A linear axis is covered by a thin steel strip, 32 mm wide and 0.15 thick, whose upturned ends are held in pockets in the two end blocks. One clamp design must serve both ends. Datum: the midpoint between its two screws.
- M3 threads in each block at y = ±19.5.
- Pocket 49.6 x 11.2 with corner radii of 4, its centre 0.4 below the datum; 2.15 deep at one end, 3.65 at the other.
- Nothing may stand more than 1 mm out of the pocket, as the table comes close.
- At the shallow end it squeezes the strip on to the pocket's floor.
- At the deep end its screws draw the strip to 15 N while it stands clear of the floor. Two set screws at y = ±15 then press strip and clamp outward with 500 N each.
- Dry chips. 600 a year.

The deep end sets the thickness, because nothing backs the clamp there. Each set screw pushes 4.5 mm inside a clamp screw, so the middle carries 500 × 4.5 = 2,250 N mm. On a section 10 × 3 mm that is 150 MPa. Stainless 304 takes it, and it stands bare among chips. 2 mm sheet would see over 330 MPa and bend.

3 mm also suits the shallow end: with 0.15 of strip under it, in a pocket 2.15 deep, it stands exactly 1 mm proud.

The outline is a bar with round ends, 49 x 10, which laser cutting gives in one pass. It drops into the pocket with 0.3 mm at each end and clears the corner radii. Both holes are countersunk for M3, so the heads add nothing to the height. The plate is the same left and right, and one design fits both ends.

CAD program (build123d, mm):

```python
"""Strip clamp."""

from build123d import *

CLEARANCE = {3: 3.4, 4: 4.5, 5: 5.5}  # ISO 273 medium
COUNTERSINK = {3: 6.72, 4: 8.96}  # ISO 10642 heads
CLAMP_W = 49
CLAMP_H = 10
CLAMP_T = 3
CLAMP_Z = 65.6
CLAMP_SCREW_Y = 19.5
SIDES = (-1, 1)
CLAMP_SPOTS = [(s * CLAMP_SCREW_Y, CLAMP_Z) for s in SIDES]

with BuildPart() as clamp:
    with BuildSketch():
        SlotOverall(CLAMP_W, CLAMP_H, rotation=90)
    extrude(amount=CLAMP_T)
    with Locations(*[(0, y, CLAMP_T) for y, _ in CLAMP_SPOTS]):
        CounterSinkHole(CLEARANCE[3] / 2, COUNTERSINK[3] / 2, counter_sink_angle=90)

result = clamp.part
```
